- Four of these hold a small mirror in the middle of a telescope's open tube, right in the incoming light.
- Datum: the tube's axis. Each lies in a plane through the axis and is pulled outward at its far end.
- Inner neighbour: a hub 46 mm in diameter and 18 mm high. Two M3 threads, 9 mm apart along the axis, enter its side 15° round from the vane's plane.
- Outer neighbour: a stud with a flat in the vane's plane and one M3 thread at 132 mm radius. The tube wall is at 143.7 mm.
- Pull: about 50 N each. Hub and mirror weigh about 0.3 kg, at any tilt.
- It must block as little light as possible and reflect none.
- Dew. 12,000 a year.

Seen from the sky only the edge counts, so the vane is a strip 0.5 mm thick and 16 mm deep along the tube. Four of them hide about 0.4% of a 254 mm aperture.

The strip reaches 136 mm radius, 4 mm past the outer screw. At the hub it turns through 75° into an 11 mm tab that lies along the hub's side at the two threads. The bend's inner radius is 2 mm, four thicknesses, so that hard strip doesn't crack.

The tab decides the material. The pull acts about 3.1 mm to the side of the screw heads: 50 × 3.1 over a section modulus of 0.67 mm³ gives about 230 MPa. Soft sheet yields near there, so I use 301 stainless spring steel. The nuts must still be set lightly.

Blank and three 3.2 mm holes come from one compound die. The tab is bent afterwards, and the vane is painted black.

CAD program (FreeCAD, mm):

```python
"""Vane."""

from math import cos, radians, sin
import FreeCAD as App
import Part
from FreeCAD import Vector

HUB_D = 46
VANE_T, VANE_W, VANE_END, VANE_TAB_A, VANE_TAB, VANE_SCREW_Z, VANE_HOLE_D = 0.5, 16, 136, 15, 11, 4.5, 3.2
VANE_KNEE = HUB_D / 2 / cos(radians(VANE_TAB_A))
VSTUD_R = 127.5
VSTUD_SCREW = 4.5

c, s = cos(radians(VANE_TAB_A)), sin(radians(VANE_TAB_A))
tab_end = (VANE_KNEE - VANE_TAB * s, VANE_TAB * c)
inner_knee = (HUB_D / 2 + VANE_T - VANE_T * s) / c


def nearest_edge(shape, point):
    return min(shape.Edges, key=lambda e: e.CenterOfMass.distanceToPoint(point))


# The bent strip
points = [
    Vector(VANE_END, 0, 0),
    Vector(VANE_KNEE, 0, 0),
    Vector(tab_end[0], tab_end[1], 0),
    Vector(tab_end[0] + VANE_T * c, tab_end[1] + VANE_T * s, 0),
    Vector(inner_knee, VANE_T, 0),
    Vector(VANE_END, VANE_T, 0),
]
vane = Part.Face(Part.makePolygon(points + points[:1])).extrude(Vector(0, 0, VANE_W))
vane = vane.makeFillet(4 * VANE_T, [nearest_edge(vane, Vector(inner_knee, VANE_T, VANE_W / 2))])
vane = vane.makeFillet(5 * VANE_T, [nearest_edge(vane, Vector(VANE_KNEE, 0, VANE_W / 2))])

# Two screw holes in the tab, square to it
tab_normal = Vector(c, s, 0)
tab_holes = [
    Part.makeCylinder(
        VANE_HOLE_D / 2,
        3 * VANE_T,
        tab_normal * (HUB_D / 2 - VANE_T) + Vector(0, 0, VANE_W / 2 + z),
        tab_normal,
    )
    for z in (-VANE_SCREW_Z, VANE_SCREW_Z)
]

# The stud's screw hole at the outer end
stud_hole = Part.makeCylinder(
    VANE_HOLE_D / 2,
    4 * VANE_T,
    Vector(VSTUD_R + VSTUD_SCREW, -2 * VANE_T, VANE_W / 2),
    Vector(0, 1, 0),
)

result = vane.cut(tab_holes).cut(stud_hole)
Part.show(result)
```
